This bracket carries a drone's tilting camera and its servo, and keeps rotor vibration out of the picture. From the middle of the tilt axis, with x right, y forward and z up: four rubber grommets, made for a 5 mm hole in a 1.5 mm panel, hold it between z 7.5 and 9.0 at x ±11.5, y -19 and x ±4.3, y -12.5. The camera is 15 mm wide, reaches 7.5 mm behind and above the axis, and tilts 90° down. On its left a 3.0 mm trunnion ends at x -9.1, with a collar up to -7.75. On its right a 5 mm boss, which takes the servo's shaft, ends at x 8.7. The servo's body, 14 x 6.4 mm, starts at x 9.2; its ears bear at x 12.6, with 1.5 mm holes at y -12.4 and 4.8 on the axis' height. Its peak torque is 0.03 N·m. Yearly quantity: 100,000.

Camera, servo and both bearings should shake as one, so a single ABS moulding holds them all, and only the grommets touch the body. The plate is 1.5 mm thick to suit them, with four 5 mm holes.

In front the plate is open between two arms, because the camera's back rises to the level of its underside. On the left a 1.3 mm cheek hangs down with a 3.2 mm hole for the trunnion. It stands 0.4 mm from the camera and 0.15 mm from the collar.

On the right two posts reach down to the servo's ears and take 1.4 mm screws. At 0.03 N·m over 17.2 mm each screw carries only 1.7 N. A rib joins the posts just above the servo's body.

The camera goes in from below, held 1.3 mm to the right, and then slides left into its bearing; the servo follows from the right and closes the way back. So the cheek needs no split or cap.

The model, in CadQuery:

```python
"""Camera bracket. The middle of the tilt axis lies here at x 0, y 69, z 29.5."""

import cadquery as cq

FINE_DRAFT = 0.6  # bosses, ribs and bores
SMALL, LARGE = 1.4, 1.7  # the two sizes of tapping screw
SCREWS = {SMALL: (1.1, 1.5, 3.1, 3.2), LARGE: (1.35, 1.9, 3.7, 3.7)}  # pilot, clearance, well for the head, boss
TILT_Y = 69
TILT_Z = 29.5
TRUNNION_D = 3
SERVO, SERVO_X, SERVO_SHAFT, SERVO_EAR_X, SERVO_HOLES = (13, 14, 6.4), 9.2, 3.2, 12.6, 17.2  # a 2 g servo: tall, long, thick; shaft from its end
SERVO_Y = TILT_Y + SERVO_SHAFT - SERVO[1] / 2
BRACKET_Z, BRACKET_T, CHEEK_X, GROMMETS = 37, 1.5, (-9.2, -7.9), [(11.5, 50), (4.3, 56.5)]
GROMMET_HOLE = 5


def sides(points):
    """Each point on the right and on the left."""
    return [(side * x, y) for x, y in points for side in (1, -1)]


def drafted(x0, x1, y0, y1, wide, narrow, inset=0.0):
    """An oblong that has its size at height wide, and draws in toward height narrow."""
    return (
        cq.Workplane("XY", origin=((x0 + x1) / 2, (y0 + y1) / 2, wide))
        .rect(x1 - x0 - 2 * inset, y1 - y0 - 2 * inset)
        .extrude(narrow - wide, taper=FINE_DRAFT)
    )


def servo_screws():
    return [SERVO_Y - SERVO_HOLES / 2, SERVO_Y + SERVO_HOLES / 2]


def bracket_holes():
    """The trunnion's bearing on the left, and the pilots for the servo's screws on the right."""
    bearing = (
        cq.Workplane("YZ", origin=(CHEEK_X[0] - 1, 0, 0))
        .pushPoints([(TILT_Y, TILT_Z)])
        .circle((TRUNNION_D + 0.2) / 2)
        .extrude(CHEEK_X[1] - CHEEK_X[0] + 1.3)
    )
    pilots = (
        cq.Workplane("YZ", origin=(SERVO_X - 0.5, 0, 0))
        .pushPoints([(y, TILT_Z) for y in servo_screws()])
        .circle(SCREWS[SMALL][0] / 2)
        .extrude(SERVO_EAR_X - SERVO_X + 1.5)
    )
    return bearing.union(pilots)


rear, front = servo_screws()
post = SERVO_X - 0.3
plate = [(16, 45), (16, 54), (SERVO_EAR_X + 0.1, 56), (SERVO_EAR_X + 0.1, front + 1.7), (post - 0.1, front + 1.7), (post - 0.1, 61.5),
         (CHEEK_X[1] + 0.1, 61.5), (CHEEK_X[1] + 0.1, TILT_Y + 4), (-11.5, TILT_Y + 4), (-11.5, 57), (-16, 54), (-16, 45)]
bracket = (
    cq.Workplane("XY", origin=(0, 0, BRACKET_Z))
    .polyline(plate)
    .close()
    .extrude(BRACKET_T)
    .edges("|Z and (>X or <X)")
    .fillet(2)
    .edges("|Z")
    .edges(cq.selectors.BoxSelector((CHEEK_X[1], 61, BRACKET_Z - 1), (post, 62, BRACKET_Z + BRACKET_T + 1)))
    .fillet(1)
    .faces(">Z")
    .workplane(origin=(0, 0, 0))
    .pushPoints(sides(GROMMETS))
    .hole(GROMMET_HOLE)
)

# the left cheek
cheek_outline = (
    cq.Workplane("YZ")
    .polyline([(58, BRACKET_Z + 1), (58, BRACKET_Z - 1), (TILT_Y - 2, TILT_Z - 3.6), (TILT_Y + 3.6, TILT_Z - 3.6), (TILT_Y + 3.8, BRACKET_Z + 1)])
    .close()
    .extrude(-12)
    .edges("|X").edges("<Z").edges("<Y")
    .fillet(3)
    .edges("|X").edges("<Z").edges(">Y")
    .fillet(2.5)
)
cheek = drafted(*CHEEK_X, 59, TILT_Y + 3.8, BRACKET_Z, TILT_Z - 3.8, -0.06).intersect(cheek_outline)
bracket = bracket.union(cheek)

for y in (rear, front):
    bracket = bracket.union(drafted(post, SERVO_EAR_X, y - 1.5, y + 1.5, BRACKET_Z, TILT_Z - 2, -0.08))
bracket = bracket.union(drafted(SERVO_EAR_X - 1.3, SERVO_EAR_X - 0.1, rear, front, BRACKET_Z, TILT_Z + SERVO[2] / 2 + 0.1))
bracket = bracket.cut(bracket_holes())

result = bracket
```
